This piece closes the drive end of a servo motor, carries its front bearing and bolts the motor to a machine. Datum: flange face z = 0 on the shaft axis, +z toward the shaft end.

- Machine: spigot 180 j6 x 4; four 14 mm holes on a 215 circle, on the diagonals. M12 cap screws with 18 mm heads enter from behind.
- Stator stack: meets at z = -38, 192 square, corners cut back to 65 from the axis.
- Four M10 screws at (86, 53.5) and its quarter turns reach z = -10.5, pulling 20 kN each. Two opposite ones carry 13 mm sleeves that enter 5 mm.
- Bearing: 90 x 23, from z = -12.5 to -35.5, free to slide; a spring needs 3 mm before it. Radial load 2.6 kN.
- Winding: radius 63 to 85, back from z = -14.
- Room for a 62 x 8 shaft seal.
- Torque 150 N m; 6,000 a year.

The screw ears set the process. They are 13 mm thick, heavy for pressure casting, so the shield is cast in A356 in a gravity die. Spigot, flange face, stack face and bearing seat are then turned.

Behind the ears the body follows the stack's cut corners, which leaves about 11 mm of radius round each flange screw for its 18 mm head. The 1.5 mm fillet at the ear's root cuts this to 9.6 mm on the face where the head sits, so the head clears the fillet by 0.6 mm.

The bearing sits in a hub 101 mm across, with 5.5 mm of wall round the 90 mm bore. Eight gussets tie the hub to the floor. The floor lies at z = -9.5, which gives the spring its 3 mm and clears the winding by 4.5 mm. A 4 mm dish in the front face thins it to 5.5 mm.

The M10 threads run 30 mm deep. Where a sleeve takes the first 5 mm, 22.5 mm still engage. The drill points stop 2.4 mm short of the flange face, so the holes stay blind. The 62 mm seal bore is 8.5 mm deep.

CAD program (build123d, mm):

```python
"""Front shield."""

import functools
import math
from build123d import *

SIDE = 192
RECESS, LOBE_R, RECESS_R = 65, 8, 10  # corner recesses that let a key reach the flange bolts
FRONT_LEN = 38
CORE_DRAFT = 2
LEAD_IN = 0.7
DRILL_POINT = 0.3  # length of a 118 degree point, in diameters
TAP_DRILL = {2.5: 2.05, 3: 2.5, 4: 3.3, 5: 4.2, 8: 6.8, 10: 8.5, 12: 10.2}
ACROSS_CORNERS, EAR_T, FLANGE_PARTING, FRONT_DRAFT = 240, 13, 5, 0.85
BOLT_CIRCLE, BOLT_HOLE = 215, 14
BOLT_CORE, FRONT_STOCK = 9, 1.1  # as it leaves its gravity die
SPIGOT_D, SPIGOT_H = 180, 4  # j6
DISH_D, DISH_DEPTH, FRONT_FLOOR, FRONT_WALL = 170, 4, 9.5, 5
SEAL_BORE, SEAL_BOSS, FRONT_HUB_D, FRONT_HUB_END = 62, 1, 101, 36
TIE_AT = (86, 53.5)
TIE_M = 10
TIE_BOSS_R = 10.5
TIE_CORED, TIE_THREAD, TIE_DRILLED = 21, 30, 33
SLEEVE_D = 13
SLEEVE_SEAT = 5
FRONT_BEARING = (40, 90, 23, 56)
SEAT_PLAY = 0.02


def turned(point, angle):
    c, s = math.cos(math.radians(angle)), math.sin(math.radians(angle))
    return (point[0] * c - point[1] * s, point[0] * s + point[1] * c)


def around(point, count, first=0):
    return [turned(point, first + 360 * k / count) for k in range(count)]


TIES = around(TIE_AT, 4)
SLEEVES = TIES[::2]
BOLTS = around((BOLT_CIRCLE / 2, 0), 4, 45)


def profile(points):
    """A face through corners (x, y) or (x, y, radius)."""
    with BuildSketch() as sketch:
        Polygon(*[p[:2] for p in points], align=None)
        for x, y, *radius in points:
            if radius and radius[0]:
                fillet(sketch.vertices().sort_by_distance((x, y, 0))[0], radius[0])
    return sketch.sketch


def softened(sketch, radius):
    """The same outline, with its sharp outer corners rounded."""
    return offset(offset(sketch, -radius, mode=Mode.PRIVATE), radius, mode=Mode.PRIVATE)


def prism(sketch, z0, z1, angle=0, edge=0):
    """The sketch at z0, drawn to z1; it narrows by the draft angle, and its far end has an edge radius."""
    way = math.copysign(1, z1 - z0)
    with BuildPart() as part:
        extrude(Plane.XY.offset(z0) * sketch, abs(z1 - z0), dir=(0, 0, way))
        if angle:
            draft(part.faces().filter_by(Plane.XY, reverse=True), Plane((0, 0, z0), z_dir=(0, 0, way)), angle)
        if edge:
            fillet(part.faces().sort_by(Axis.Z)[-1 if way > 0 else 0].edges(), edge)
    return part.part


def ring(points):
    """A round body about Z, from the corners (r, z) or (r, z, radius) of its section."""
    with BuildPart() as part:
        revolve(Plane.XZ * profile(points), Axis.Z)
    return part.part


def pin(radius, z0, z1, angle=0):
    """A cylinder or cone from z0 to z1, which narrows by the draft angle."""
    return ring([(0, z0), (radius, z0), (radius - abs(z1 - z0) * math.tan(math.radians(angle)), z1), (0, z1)])


def tapped(size, z, way, thread, drilled):
    """A blind tapped hole from the face at z, with its drill point."""
    core = TAP_DRILL[size]
    steps = [(0, 0), (size / 2, 0), (size / 2, thread), (core / 2, thread), (core / 2, drilled), (0, drilled + DRILL_POINT * core)]
    return ring([(r, z + way * depth) for r, depth in steps])


def bore(d, z, way, depth, lead=LEAD_IN):
    """A flat-bottomed bore from the face at z, with a lead-in."""
    return ring([(r, z + way * h) for r, h in ((0, -1), (d / 2 + lead + 1, -1), (d / 2, lead), (d / 2, depth), (0, depth))])


def oblong(x, y, radius=0):
    return profile([(x[0], y[0], radius), (x[1], y[0], radius), (x[1], y[1], radius), (x[0], y[1], radius)])


def stack_corners(inset=0):
    half, recess, lobe = SIDE / 2 - inset, RECESS - inset, max(LOBE_R - inset, 3)
    quarter = [(half, recess, lobe), (recess, recess, RECESS_R + inset), (recess, half, lobe)]
    return [(*turned(p, 90 * k), p[2]) for k in range(4) for p in quarter]


def flange_outline(inset=0):
    half = SIDE / 2 - inset
    flat = (ACROSS_CORNERS - 2 * inset) / math.sqrt(2) - half
    return profile([(*turned(p, 90 * k), 4) for k in range(4) for p in ((half, flat), (flat, half))])


def shield_room(inset, *pads):
    """The mouth of a shield: its wall follows the stack, and swells into a boss at each tie screw."""
    with BuildSketch() as sketch:
        add(profile(stack_corners(inset)))
        with Locations(*TIES):
            Circle(TIE_BOSS_R, mode=Mode.SUBTRACT)
        for pad in pads:
            add(pad, mode=Mode.SUBTRACT)
    return softened(sketch.sketch, 4)


@functools.cache
def front_casting():
    back, floor, parting, face = -FRONT_LEN - FRONT_STOCK, -FRONT_FLOOR, -FLANGE_PARTING, FRONT_STOCK
    seat, seal, hub, spigot = FRONT_BEARING[1] / 2 - FRONT_STOCK, SEAL_BORE / 2 - FRONT_STOCK, FRONT_HUB_D / 2, SPIGOT_D / 2 + FRONT_STOCK
    body = prism(profile(stack_corners()), parting, back, FRONT_DRAFT)
    with BuildPart() as blends:  # at the root of each ear
        add(body)
        add(pin(SIDE, parting, -EAR_T))
        fillet(blends.faces().filter_by_position(Axis.Z, -EAR_T - 0.1, -EAR_T + 0.1)[0].inner_wires()[0].edges(), 1.5)
        add(prism(flange_outline(1.2), parting - 1, -EAR_T - 2, FRONT_DRAFT), mode=Mode.INTERSECT)
    with BuildPart() as part:
        add(prism(flange_outline(), parting, face, 3))
        add(prism(flange_outline(), parting, -EAR_T, FRONT_DRAFT, 1))
        add(body)
        add(blends.part)
        add(ring([(0, 0), (spigot + 3, 0), (spigot + 3, face), (spigot + 0.2, face, 1.5), (spigot, SPIGOT_H + face), (0, SPIGOT_H + face)]))
        # Dished face round the seal boss
        add(ring([(0, 6), (DISH_D / 2 + 1, 6), (DISH_D / 2 - 2, -DISH_DEPTH, 4), (seal + 14, -DISH_DEPTH, 3), (seal + 11, -SEAL_BOSS, 1), (0, -SEAL_BOSS)]), mode=Mode.SUBTRACT)
        # Room for the end turns, bearing hub and its gussets
        add(prism(shield_room(FRONT_WALL), back, floor, CORE_DRAFT, 2), mode=Mode.SUBTRACT)
        add(ring([(0, floor + 1), (hub + 4, floor + 1), (hub + 4, floor), (hub + 1, floor, 2), (hub, -FRONT_HUB_END, 1), (0, -FRONT_HUB_END)]))
        gusset = prism(oblong((hub - 3, hub + 10), (-2.5, 2.5)), floor + 1, -FRONT_HUB_END + 4, CORE_DRAFT)
        slope = Plane((hub + 9, 0, floor), z_dir=(2.5, 0, -1))
        with PolarLocations(0, 8, 22.5):
            add(split(gusset, slope, Keep.BOTTOM, mode=Mode.PRIVATE))
        # Cored holes
        add(ring([(0, 0), (seal, 0), (seal - 0.4, parting), (seal, floor - FRONT_STOCK), (seat - 0.8, floor - FRONT_STOCK, 1.5), (seat, -FRONT_HUB_END), (0, -FRONT_HUB_END)]), mode=Mode.SUBTRACT)
        with Locations(*BOLTS):
            r = BOLT_CORE / 2
            add(ring([(0, face), (r, face), (r - 0.45, parting), (r, -EAR_T), (0, -EAR_T)]), mode=Mode.SUBTRACT)
        with Locations(*TIES):
            add(pin(TAP_DRILL[TIE_M] / 2 - 0.6, back, back + TIE_CORED, CORE_DRAFT), mode=Mode.SUBTRACT)
    return part.part


spigot = SPIGOT_D / 2
with BuildPart() as part:
    add(front_casting())
    # Flange face and spigot, stack face
    add(ring([(SIDE, 0), (spigot, 0), (spigot, SPIGOT_H - LEAD_IN), (spigot - LEAD_IN, SPIGOT_H), (0, SPIGOT_H), (0, 9), (SIDE, 9)]), mode=Mode.SUBTRACT)
    add(pin(SIDE, -FRONT_LEN, -FRONT_LEN - 2), mode=Mode.SUBTRACT)
    # Seat of the floating bearing, whose seals close this end; the bore before it takes a lip seal at IP65
    add(bore(FRONT_BEARING[1] + SEAT_PLAY, -FRONT_HUB_END, 1, FRONT_HUB_END - FRONT_FLOOR, 1), mode=Mode.SUBTRACT)
    add(bore(SEAL_BORE, -SEAL_BOSS, -1, FRONT_FLOOR, 1), mode=Mode.SUBTRACT)
    with Locations(*BOLTS):
        add(pin(BOLT_HOLE / 2, 1, -EAR_T - 1), mode=Mode.SUBTRACT)
    with Locations(*TIES):
        add(tapped(TIE_M, -FRONT_LEN, 1, TIE_THREAD, TIE_DRILLED), mode=Mode.SUBTRACT)
    with Locations(*SLEEVES):
        add(bore(SLEEVE_D, -FRONT_LEN, 1, SLEEVE_SEAT, 0.5), mode=Mode.SUBTRACT)

result = part.part
```
